If a child twists a driven wheel of our toy car, the last gear must let go before the teeth break. It should hold 0.049 N m and slip at about 0.06.

Zero is the gear's underside; a 1.5 mm steel shaft runs through its axis. The driving pinion has nine teeth of module 0.35, covers 0 to 4 mm, and lies 6.6 mm off the axis. We need 3.2 to 1.

The output axle comes in from above. It has a round head of 7.05 mm between 5.2 and 6.6, and six sprung fingers. Their noses lie between 0.9 and 1.9 mm at a radius of 3.25, 1 mm wide, with 45 degree flanks; they can spring in by 0.2 mm. The housing has a round bore of 8.78 mm from 4.2 to 6.8, in which the output must run with 7 N on it at 105 rpm. 80,000 a year.

Gear, clutch seat and bearing share one axis, so I make them one acetal cup. Outside, 29 teeth of module 0.35 cover the lower 4 mm. Above them a plain 8.7 mm journal runs in the housing with 0.08 mm of play. The pressure is only 7 / (8.7 x 2) = 0.4 MPa.

Inside, the cup is 7.1 mm wide and centres the axle's head. Its floor is 0.8 thick. Just above, 18 notches ring the wall. Between them the wall stands at a radius of 3.07, so the noses must spring in by 0.18 mm to pass. With 20 degrees from notch to notch, all six fingers, 60 degrees apart, drop in together. The slip torque is to be tested.

The wall between cup and journal is 0.8 mm thick. The gate sits in a dimple under that wall, where the plastic can flow up into it.

CAD program (build123d, mm):

```python
"""Output gear. A toothed cup. Its outside is the front journal, and the clutch's notches ring its floor.
The gear's underside, the brief's zero, lies at z = 8 here."""

import math
from build123d import *

UP = (Align.CENTER, Align.CENTER, Align.MIN)
CUT = Mode.SUBTRACT
SPINDLE_X, MOTOR_X = 6.6, 11.7
MESHES = [(0.25, 9, 32, MOTOR_X - SPINDLE_X, 3, 0.8), (0.3, 9, 35, SPINDLE_X, 4.3, 1), (0.3, 11, 33, SPINDLE_X, 5.8, 1.7), (0.35, 9, 29, SPINDLE_X, 8, 4)]
SHIFT, PINION_ADDENDUM, WHEEL_ADDENDUM, TIP_GAP, BACKLASH = 0.45, 0.95, 1.2, 0.15, 0.04  # long teeth stay in mesh through the bearings' play
GEAR_Z = [mesh[4] for mesh in MESHES]
OUTPUT_Z = GEAR_Z[3]
TEETH_TOP = GEAR_Z[3] + MESHES[3][5]
BORE_PLAY = 0.05
OUTPUT_GATE_R = 3.7
DIMPLE_D = 1.4
DIMPLE_H = 0.25
PIVOT_D = 1.5
JOURNAL_D = 8.7
JOURNAL_TOP = 14.6
CLUTCH_D = 7.1
CLUTCH_WEB = 0.8
NOTCHES = 18
NOTCH_H = 1
NOTCH_R = 3.07
PAWL_R = 3.25
PAWL_T = 0.85
NOSE_W = 1
NOSE_FLAT = 0.2
WEB_Z, HEAD_Z = OUTPUT_Z + CLUTCH_WEB, 13.2


def polar(angle, radius, z=0):
    return Vector(radius * math.cos(math.radians(angle)), radius * math.sin(math.radians(angle)), z)


def turned(points):
    """A profile of (radius, z) points, to be revolved about z."""
    with BuildSketch(Plane.XZ) as profile:
        with BuildLine():
            Polyline(points, close=True)
        make_face()
    return profile.sketch


def teeth(mesh, is_wheel, z):
    """The involute outline of that mesh's wheel or pinion at height z, with a tooth on +x."""
    module, pinion, wheel, centres = MESHES[mesh][:4]
    shifts = SHIFT, centres / module - (pinion + wheel) / 2 - SHIFT
    tips = module * (pinion / 2 + shifts[0] + PINION_ADDENDUM), module * (wheel / 2 + shifts[1] + WHEEL_ADDENDUM)
    count, tip_r, root_r = (pinion, wheel)[is_wheel], tips[is_wheel], centres - tips[not is_wheel] - module * TIP_GAP
    pitch_r = module * count / 2
    base_r = pitch_r * math.cos(math.radians(20))
    involute = lambda r: math.tan(a := math.acos(min(base_r / r, 1))) - a
    thick = module * (math.pi / 2 + 2 * shifts[is_wheel] * math.tan(math.radians(20))) - BACKLASH * is_wheel
    half = lambda r: math.degrees(thick / (2 * pitch_r) + involute(pitch_r) - involute(r))
    start_r = max(base_r, root_r)
    radii = (start_r, (2 * start_r + tip_r) / 3, tip_r)
    with BuildSketch(Plane.XY.offset(z)) as outline:
        with BuildLine():
            for k in range(count):
                at, step = k * 360 / count, 360 / count
                ThreePointArc([polar(at - half(r), r) for r in radii])
                Line(polar(at - half(tip_r), tip_r), polar(at + half(tip_r), tip_r))
                ThreePointArc([polar(at + half(r), r) for r in reversed(radii)])
                gap = (polar(at + half(start_r), start_r), polar(at + step / 2, root_r), polar(at + step - half(start_r), start_r))
                ThreePointArc(gap) if start_r > root_r else Line(gap[0], gap[2])
        make_face()
    return outline.sketch


def gate_dimple(radius, z):
    with BuildPart() as dimple, Locations((radius, 0, z)):
        Cone(DIMPLE_D / 2, DIMPLE_D / 2 - DIMPLE_H / 2, DIMPLE_H, align=UP)
    return dimple.part


def nose_outline(grow=0):
    """The section of a clutch finger's tip, on +x, with flanks at 45 degrees."""
    side = [(PAWL_R - PAWL_T, NOSE_W / 2), (PAWL_R + grow - (NOSE_W - NOSE_FLAT) / 2, NOSE_W / 2), (PAWL_R + grow, NOSE_FLAT / 2)]
    return [(x, -y) for x, y in side] + side[::-1]


rim, top = CLUTCH_D / 2, WEB_Z + NOTCH_H
with BuildPart() as gear:
    extrude(teeth(3, True, OUTPUT_Z), TEETH_TOP - OUTPUT_Z)
    revolve(turned([(0, TEETH_TOP), (JOURNAL_D / 2, TEETH_TOP), (JOURNAL_D / 2, JOURNAL_TOP - 0.2), (JOURNAL_D / 2 - 0.2, JOURNAL_TOP), (0, JOURNAL_TOP)]), Axis.Z)
    revolve(turned([(0, WEB_Z), (NOTCH_R, WEB_Z), (NOTCH_R, top - 0.3), (PAWL_R + 0.1, top), (rim - 0.05, top), (rim, HEAD_Z), (rim, JOURNAL_TOP - 0.15),
                    (rim + 0.15, JOURNAL_TOP), (0, JOURNAL_TOP)]), Axis.Z, mode=CUT)
    with BuildSketch(Plane.XY.offset(WEB_Z)), PolarLocations(0, NOTCHES):
        Polygon(*nose_outline(0.01), align=None)
    extrude(amount=NOTCH_H, mode=CUT)
    with Locations((0, 0, OUTPUT_Z)):
        Cylinder((PIVOT_D + BORE_PLAY) / 2, CLUTCH_WEB, align=UP, mode=CUT)
    add(gate_dimple(OUTPUT_GATE_R, OUTPUT_Z), mode=CUT)

result = gear.part
```
